- The wheel centre of a small indoor toy car. It carries a rubber tyre and is driven by a gearmotor's plastic shaft.
- Datum: the wheel's outer face; depths run inward.
- Shaft: 5.4 mm in diameter, with two flats 3.7 mm apart. Its tip is 23.5 mm deep, its flats start at 31.5 mm and the gearbox face is at 32.5 mm.
- Tyre: 66 mm across and 26 mm wide. Its two beads stretch onto a 50 mm seat, with their heels 1.5 and 24.5 mm deep. Outside each heel the tyre has a recess 53 mm across.
- Load: 4.4 N radially and 3.5 N sideways at the tread, when two wheels carry the skidding car, and 0.058 N m at stall.
- The wheel goes on and comes off by hand, and must not wobble on shafts that vary slightly.
- 12,000 a year.

Twelve thousand a year justify a mould, and ABS is stiff enough at these loads. The barrel is 50 mm across between two flanges 1.5 mm high, which keep the beads from walking off sideways. Those flanges are undercuts to the main pull, so two slides form the barrel.

The boss, about 9.5 mm across, reaches 31.5 mm deep and stops 1 mm short of the gearbox. That gives about 7 mm of grip on the shaft, behind a short lead-in. The socket has 0.1 mm of play, and six small ribs in it are crushed by up to 0.15 mm as the shaft goes in. They take up the shaft's tolerance, and the wheel still pulls off. Stall torque presses the flats with about 3 MPa.

Five spokes, 3.4 mm thick and 7 mm wide at the rim, join boss and barrel. A 3.4 mm core runs up the boss beyond the socket, so that it has no thick lump to sink. The dimples and mock wheel studs are decoration.

The model, in build123d:

```python
"""Hub. z = 0 is the rim's outer face. A flange at each end holds the tyre; the inner one has a lead-in."""

import math
from build123d import *

ROOT_R = 0.6
TYRE_W = 26
RIM_R, RIM_FLANGE, BARREL_R, FLANGE_DRAFT = 26.5, 1.5, 25, 0.15
SPOKES, SPOKE_TIP, SPOKE_ROOT_R, WINDOW_R = 5, 7, 11.5, 22
SPOKE_TOP, SPOKE_DISH, SPOKE_T = -1.5, 3, 3.4
HUB_CUP_R, HUB_CUP_Z, HUB_BOSS_R, HUB_LENGTH, HUB_STUDS_R = 9, -7, 4.8, 31.5, 6.6
SOCKET_PLAY, CRUSH_R, CRUSH = 0.1, 0.5, 0.15  # six ribs in the socket, drawn as moulded, are crushed by the shaft
SHAFT_D, SHAFT_FLAT, SHAFT_OUT = 5.4, 3.7, 9
UP = (Align.CENTER, Align.CENTER, Align.MIN)
CUT = Mode.SUBTRACT
SIDES = (-1, 1)


def mirrored(points):
    return [(x, side * y) for x, y in points for side in SIDES]


def polar(r, angle):
    return r * math.cos(math.radians(angle)), r * math.sin(math.radians(angle))


def rod(d, start, end, mode=Mode.ADD, taper=0):
    """A round bar from start to end; taper is what its radius loses on the way."""
    way = Vector(end) - Vector(start)
    with Locations(Plane(start, z_dir=way).location):
        if taper:
            Cone(d / 2, d / 2 - taper, way.length, align=UP, mode=mode)
        else:
            Cylinder(d / 2, way.length, align=UP, mode=mode)


def corners(sketch, *points):
    return [min(sketch.vertices(), key=lambda v: math.dist((v.X, v.Y), point)) for point in points]


edge = SPOKE_TOP - SPOKE_DISH
socket_floor = SHAFT_OUT - 1 - HUB_LENGTH
with BuildPart() as hub:
    with BuildSketch(Plane.XZ) as section:
        Polygon((0, -2.5), (HUB_BOSS_R, -2.5), (HUB_BOSS_R + 0.2, HUB_CUP_Z), (HUB_CUP_R - 0.8, HUB_CUP_Z), (HUB_CUP_R, SPOKE_TOP), (SPOKE_ROOT_R, SPOKE_TOP),
                (WINDOW_R + 1.1, edge), (WINDOW_R + 1.5, -1), (WINDOW_R + 2.5, -0.8), (WINDOW_R + 2.7, 0), (RIM_R - 0.4, 0), (RIM_R, -0.5),
                (RIM_R, FLANGE_DRAFT - RIM_FLANGE), (BARREL_R, -RIM_FLANGE), (BARREL_R, RIM_FLANGE - TYRE_W), (RIM_R, RIM_FLANGE - FLANGE_DRAFT - TYRE_W),
                (RIM_R, 0.7 - TYRE_W), (RIM_R - 1, -TYRE_W), (WINDOW_R + 1.1, -TYRE_W), (WINDOW_R + 0.7, edge - SPOKE_T),
                (SPOKE_ROOT_R - 0.4, SPOKE_TOP - SPOKE_T), (HUB_CUP_R + 1.1, HUB_CUP_Z - 2), (HUB_BOSS_R + 0.1, HUB_CUP_Z - 2),
                (HUB_BOSS_R - 0.2, -HUB_LENGTH), (0, -HUB_LENGTH), align=None)
        fillet(section.vertices().filter_by_position(Axis.Y, -2.6, SPOKE_TOP).filter_by_position(Axis.X, 1, HUB_CUP_R), 0.8)
        fillet(corners(section, (HUB_BOSS_R, HUB_CUP_Z), (HUB_CUP_R - 0.8, HUB_CUP_Z), (HUB_BOSS_R, HUB_CUP_Z - 2), (WINDOW_R + 1.1, edge)), ROOT_R)
    revolve(axis=Axis.Z)
    with BuildSketch(Plane.XY.offset(edge - SPOKE_T - 0.5)) as windows:
        Circle(WINDOW_R)
        tip = math.degrees(math.asin(SPOKE_TIP / 2 / WINDOW_R))
        star = [polar(r, 360 * k / SPOKES + a) for k in range(SPOKES) for r, a in ((WINDOW_R + 0.5, -tip), (WINDOW_R + 0.5, tip), (SPOKE_ROOT_R, 180 / SPOKES))]
        Polygon(*star, align=None, mode=CUT)
        fillet(windows.vertices().filter_by(lambda v: math.hypot(v.X, v.Y) < SPOKE_ROOT_R + 1), 3)
        fillet(windows.vertices().filter_by(lambda v: math.hypot(v.X, v.Y) > WINDOW_R - 0.1), 0.8)
    extrude(amount=9, taper=-2, mode=CUT)
    with Locations((0, 0, SPOKE_TOP - 0.1)), PolarLocations(14, SPOKES):  # a dimple on each spoke
        Sphere(0.9, mode=CUT)
    with PolarLocations(HUB_STUDS_R, SPOKES, 180 / SPOKES):  # mock wheel studs in the cup
        rod(1.4, (0, 0, HUB_CUP_Z), (0, 0, HUB_CUP_Z + 2), taper=0.15)
    with BuildSketch(Plane.XY.offset(socket_floor)):  # TT motor shaft
        Circle((SHAFT_D + SOCKET_PLAY) / 2)
        Rectangle(SHAFT_FLAT + SOCKET_PLAY, 2 * SHAFT_D, mode=Mode.INTERSECT)
    extrude(amount=1 - SHAFT_OUT, taper=-0.6, mode=CUT)
    for x, y in mirrored([(0, SHAFT_D / 2 + CRUSH_R - CRUSH), *[(side * (SHAFT_FLAT / 2 + CRUSH_R - CRUSH), 1) for side in SIDES]]):
        rod(2 * CRUSH_R, (x, y, socket_floor), (x, y, 1 - HUB_LENGTH), taper=CRUSH)
    rod(SHAFT_D + 0.6, (0, 0, -HUB_LENGTH), (0, 0, 1.2 - HUB_LENGTH), CUT, 1.3)
    rod(3.4, (0, 0, socket_floor), (0, 0, -4.5), CUT, 0.2)  # cores the boss

result = hub.part
```
